Each spray head on our orchard vehicle is raised by an electric actuator between two upright aluminium posts. I need the piece that joins the posts and holds the actuator's foot. There are two heads on a vehicle, so six a year.

Datum is midway between the posts, level with the foot's pin. The posts are 80 mm wide, centred at ±155 mm. Their rear faces have slots for M5 nuts at ±135 and ±175 mm. The foot is a fork with a base 44 mm wide and 22 mm high and two M6 threads at ±15 mm. It points forward between the posts from the plane of their rear faces.

The actuator's axis is 35 mm in front of that plane. It pushes or pulls with 750 N at most; the head itself weighs 14 kg. Pollen slurry drips on everything.

A flat plate across the posts' rear faces does both jobs. The fork sits on its front, with its screws put in from behind.

The load acts 35 mm in front of the plate, so it mainly twists it: 750 N × 35 mm = 26 N m, half to each side. In a section 80 × 4 mm that is 31 MPa of shear, which aluminium 5052 bears easily. At full force the plate turns by about 2 degrees, but under the head's own weight by less than half a degree, so 4 mm is enough.

The plate is 310 × 80 mm and ends at the posts' middles. Four 5.5 mm holes at ±135 mm use the inner slots, which keeps the span short. They are 50 mm apart in height, to resist the twist. Two 6.6 mm holes take the fork's screws. It is laser-cut and left bare, as 5052 resists corrosion well.

The model, in build123d:

```python
"""Post tie."""

from build123d import *

Y = Vector(0, 1, 0)
Z = Vector(0, 0, 1)
CLEAR = {3: 3.2, 4: 4.5, 5: 5.5, 6: 6.6, 8: 9, 10: 11, 12: 13.5}  # clearance holes
PROFILE = 40
POST_X = 155
POST_Y = 1300
HEAD_RANGE = (-10, 290)
SLIDE_T = 4
ACTUATOR_Z = 1170
ACTUATOR_CLOSED = 405


def corners(dx, dy, x=0, y=0):
    return [(x + i * dx / 2, y + j * dy / 2) for i in (-1, 1) for j in (-1, 1)]


def place(at, z=Z, x=None):
    return Location(Plane(Vector(at), x_dir=x, z_dir=Vector(z)))


def holes(points, d):
    with Locations(*points):
        Circle(d / 2, mode=Mode.SUBTRACT)


ACTUATOR_FOOT_Z = ACTUATOR_Z - ACTUATOR_CLOSED + HEAD_RANGE[0]
CLEVIS_HOLES = (-15, 15)
TIE_SCREWS = [place((x, POST_Y - SLIDE_T, z), -Y) for x, z in corners(2 * POST_X - PROFILE, 50, 0, ACTUATOR_FOOT_Z)]

with BuildPart() as tie:
    with BuildSketch(Plane.XZ):
        RectangleRounded(2 * POST_X, 80, 8)
        holes([(at.position.X, at.position.Z - ACTUATOR_FOOT_Z) for at in TIE_SCREWS], CLEAR[5])
        holes([(x, 0) for x in CLEVIS_HOLES], CLEAR[6])
    extrude(amount=SLIDE_T)

result = tie.part
```
